- This part closes the front of a toy quadcopter's body above its camera, and carries two lit "eyes" on horn-like corners.
- Datum: x from the centre plane, y toward the tail, z up from the ground.
- Top shell: its front edge lies at y -64.4 at z 50 and leans 1.5° forward going up. Its skin is 1.2 mm thick. The outline runs smoothly by (0, 62.5), (13.5, 62.4), (21.7, 68.7), (31.8, 67.8) and (36.3, 60) in x and z, and mirrored.
- Deck: two upright lugs with front faces at y -62.4, slotted for 1.7 mm screws at x ±6.8, z 54.5, driven forward. The top shell ends at z 50; below that the deck's front edge, at y -64.2, carries the outline on from (36.1, 50) to (33.7, 47.2) in x and z, and straight across underneath.
- Eyes: seats at (±29.5, -79.4, 56.7), facing 51° outward from straight ahead and level. Bezel 12.4 mm, spigot 5.6 mm; lamp leads run back from them.
- Dark plug: 3 mm across, 1.6 mm deep, facing forward at (0, -72.3, 56.4). It and the eyes are glued in.
- The camera below reaches z 45.
- Light bumps and handling; dry use.
- Needed: 200,000 yearly.

A hollow shell open at the back suits the job: it follows the top shell's outline at the seam and draws straight forward off one core. I mould it in ABS with 1.2 mm walls, to match its neighbour, and leave a 0.15 mm gap at the seam.

The eyes face 51° to the side, so round holes along their axes would need two slides. I run the holes along the mould's pull instead and lengthen each into a slot, just enough for the 5.6 mm spigot to enter at its angle. The bezel hides the slot.

Two 3.6 mm bosses reach back to the deck's lugs and take the screws from behind, so no head shows. Between them a tongue, 10 mm wide and 1.1 mm thick, slips under the top shell, to keep the long middle of its edge from being pressed in. At the seam its top lies 0.1 mm below the shell's skin: near enough that a press makes a step of no more than that, and still clear, so that the tongue doesn't lift the edge. Set 0.2 mm lower, it would let the edge sink by 0.3 mm. The horns blend into the brow with a 3 mm radius. A 3.1 mm hole takes the plug.

The model, in CadQuery:

```python
"""Nose cap."""

import math
import cadquery as cq

WALL = 1.2  # shells and frame
DRAFT = 1.0
RIB_DRAFT = 0.6
GAP = 0.15  # between mouldings
LARGE = dict(d=1.7, pilot=1.35, boss=3.6)
HORN_RIM_Z = 50
SEAM_Y, SEAM_LEAN = -64.4, 1.5  # where the nose cap meets the top shell, at the horn's rim
EYE = dict(d=12.4, spigot=5.6)
FRONT_EYE = ((29.5, -79.4, 56.7), (0.78, -0.63, 0))
HORN_SECTIONS = [
    ((0, -63), 0, [(9, 47.2), (33.9, 47.2), (36.5, 50), (36.3, 59.7), (31.7, 67.8), (21.6, 68.8), (6.4, 57.2)]),
    ((25, -70.6), 22, [(-12.8, 48.6), (7.6, 47.4), (11.4, 49.9), (11.6, 59.6), (7.2, 67.5), (-4.4, 68.2), (-15.0, 57.4)]),
    ((26.2, -76.8), 51, [(-9.0, 49.8), (6.4, 47.7), (12.9, 49.9), (13.6, 59.4), (8.4, 67.0), (-6.8, 67.0), (-10.8, 57.6)]),
]
HORN_SOFT = [0.2, 0.3, 0.25, 0.45, 0.45, 0.42, 0.08]
BROW = [(-62, 47.5), (-65, 47.7, 3), (-72.2, 52, 4), (-72.6, 61.4, 6.5), (-62, 62.9)]  # y, z
BROW_HALF, BROW_BLEND = 21, 3
BROW_WINDOW = ((0, -72.3, 56.4), (0, -1, 0))
NOSE_SCREW, NOSE_LUG_Y = (6.8, 54.5), -62.4  # x, z
WINDOW_D = 3.0


def tan(degrees):
    return math.tan(math.radians(degrees))


def legs(corners, k):
    """A corner, and the unit steps to its two neighbours."""
    before, here, after = (cq.Vector(*corners[i % len(corners)][:2]) for i in (k - 1, k, k + 1))
    return here, (before - here).normalized(), (after - here).normalized()


def inset(corners, depth):
    """The outline moved inward by depth; its radii follow."""
    sense = math.copysign(1, sum(a[0] * b[1] - b[0] * a[1] for a, b in zip(corners, corners[1:] + corners[:1])))
    moved = []
    for k, corner in enumerate(corners):
        here, back, on = legs(corners, k)
        n0, n1 = cq.Vector(back.y, -back.x) * sense, cq.Vector(-on.y, on.x) * sense
        place = here + (n0 + n1) * (depth / (1 + n0.dot(n1)))
        radius = corner[2] if len(corner) > 2 else 0
        convex = math.copysign(1, on.cross(back).z * sense)
        moved.append((place.x, place.y, max(radius - convex * depth, 0.3) if radius else 0))
    return moved


def outline(corners, workplane):
    """A closed line of straights and arcs; it starts at a sharp corner."""
    line = workplane.moveTo(*corners[0][:2])
    for k, (x, y, radius) in enumerate(corners[1:], 1):
        if not radius:
            line = line.lineTo(x, y)
            continue
        here, back, on = legs(corners, k)
        half = back.getAngle(on) / 2
        reach = radius / math.tan(half)
        start, end = here + back * reach, here + on * reach
        middle = here + (back + on).normalized() * (radius / math.sin(half) - radius)
        line = line.lineTo(start.x, start.y).threePointArc((middle.x, middle.y), (end.x, end.y))
    return line.close()


def post(at, d, length, draft):
    """A round pin from the lug's face towards the nose, d across at its start; it narrows by draft on the way."""
    return cq.Solid.makeCone(
        d / 2, d / 2 - length * tan(draft), length, cq.Vector(at[0], NOSE_LUG_Y, at[1]), cq.Vector(0, -1, 0)
    )


def facing(seat):
    """The plane of a seat (origin, axis)."""
    return cq.Plane(origin=seat[0], xDir=cq.Vector(0, 0, 1).cross(cq.Vector(*seat[1])), normal=seat[1])


def flowing(points, soft):
    """One closed spline that follows a chain of points; soft is the share of each leg that a corner takes."""
    poles = []
    for k, share in enumerate(soft):
        here = points[k]
        before, after = (here + (points[i % len(points)] - here) * share for i in (k - 1, k + 1))
        poles += [before, here * 0.75 + (before + after) * 0.125, after]
    poles = poles[3:] + poles[:3]
    end = (points[0] + points[1]) * 0.5
    tangents = [(poles[0] - end) * 3, (end - poles[-1]) * 3]
    # the points at the knots of the uniform cubic spline with these poles
    poles[0] = poles[0] * 1.5 - poles[1] * 0.5
    poles[-1] = poles[-1] * 1.5 - poles[-2] * 0.5
    knots = [(a + b * 4 + c) * (1 / 6) for a, b, c in zip(poles, poles[1:], poles[2:])]
    through = [end, *knots, end]
    return cq.Edge.makeSpline(through, tangents=tangents, parameters=[float(k) for k in range(len(through))], scale=False)


def seam_y(z):
    return SEAM_Y - (z - HORN_RIM_Z) * tan(SEAM_LEAN)


def spigot_hole(seat, pull):
    """The hole behind an eye. It runs along the mould's pull, and is as much longer than round as the spigot needs."""
    plane, way = facing(seat), cq.Vector(*pull)
    way = way * (1 / way.dot(plane.zDir))
    drift = (way - plane.zDir) * WALL
    d = EYE["spigot"] + 0.1
    hole = cq.Workplane(cq.Plane(origin=plane.origin + drift * 0.5 + way * 0.3, xDir=drift, normal=plane.zDir))
    return cq.Solid.extrudeLinear(hole.slot2D(drift.Length + d, d).val(), [], way * -(WALL + 0.6))


def horn(depth):
    sections = []
    for (x, y), heading, corners in HORN_SECTIONS:
        c, s = math.cos(math.radians(heading)), math.sin(math.radians(heading))
        plane = cq.Plane(origin=(x, y, 0), xDir=(c, s, 0), normal=(s, -c, 0))
        plane = cq.Workplane(plane).workplane(offset=-depth * (0.4 if heading else 1)).plane
        points = [plane.toWorldCoords(corner[:2]) for corner in inset(corners, depth)]
        ring = flowing(points, HORN_SOFT)
        sections.append(cq.Wire.assembleEdges([ring]))
    eye = cq.Workplane(facing(FRONT_EYE)).workplane(offset=-depth).plane
    radius = EYE["d"] / 2 + 0.5 - depth * 0.4
    rim = []
    for k in range(24):
        p = eye.toLocalCoords(ring.positionAt(k / 24))
        spoke = cq.Vector(p.x, p.y).normalized() * radius
        rim.append(eye.toWorldCoords((spoke.x, spoke.y)))
    face = cq.Edge.makeSpline(rim, periodic=True, parameters=[ring.paramAt(k / 24) for k in range(25)])
    socket = cq.Solid.makeLoft([sections[-1], cq.Wire.assembleEdges([face])], True)
    return cq.Solid.makeLoft(sections).fuse(socket)


def is_valley(edge):
    middle = edge.positionAt(0.5)
    return (
        edge.geomType() == "BSPLINE"
        and 7 < abs(middle.x) < 22
        and -74 < middle.y < -63.2
        and middle.z > HORN_RIM_Z
        and edge.Length() < 20
    )


def nose_skin(depth):
    side = inset(BROW, depth)
    side = [(c[0] + (1 + 2 * depth) * (k in (0, len(side) - 1)), *c[1:]) for k, c in enumerate(side)]
    brow = outline(side, cq.Workplane("YZ", origin=(-BROW_HALF, 0, 0))).extrude(2 * BROW_HALF)
    left = horn(depth)
    skin = cq.Workplane(obj=brow.val().fuse(left, left.mirror("YZ")).Solids()[0])
    return skin if depth else skin.edges().filter(is_valley).fillet(BROW_BLEND)


behind_seam = (
    cq.Workplane("YZ", origin=(-60, 0, 0))
    .polyline([(seam_y(30) - GAP, 30), (-30, 30), (-30, 90), (seam_y(90) - GAP, 90)])
    .close()
    .extrude(120)
)

screws = [(side * NOSE_SCREW[0], NOSE_SCREW[1]) for side in (1, -1)]
bosses = [cq.Workplane(obj=post(at, LARGE["boss"], 75 + NOSE_LUG_Y, -DRAFT)) for at in screws]

# under the top shell, 0.1 below its skin at the seam
tongue_length = 75 - 62.8
tongue_growth = 2 * tongue_length * tan(RIB_DRAFT)
tongue = (
    cq.Workplane("XZ", origin=(0, -62.8, (60.1 + 61.2) / 2))
    .rect(10, 61.2 - 60.1)
    .workplane(offset=tongue_length)
    .rect(10 + tongue_growth, 61.2 - 60.1 + tongue_growth)
    .loft(ruled=True)
)

cap = nose_skin(0).cut(nose_skin(WALL)).cut(behind_seam)

mid_wall = nose_skin(WALL / 2)
for solid in (*bosses, tongue):
    cap = cap.union(solid.intersect(mid_wall))

spigot = spigot_hole(FRONT_EYE, (0, -1, 0))
cap = cap.cut(cq.Workplane(obj=spigot)).cut(cq.Workplane(obj=spigot.mirror("YZ")))

window = cq.Workplane(facing(BROW_WINDOW)).workplane(offset=-2.5).circle((WINDOW_D + 0.1) / 2).extrude(3.5)
cap = cap.cut(window)

# the screws' pilot holes with their lead-ins
for at in screws:
    cap = cap.cut(cq.Workplane(obj=post(at, LARGE["pilot"] + 0.05, 5, RIB_DRAFT)))
    cap = cap.cut(cq.Workplane(obj=post(at, LARGE["d"] + 0.2, 0.35, 40)))

result = cap
```
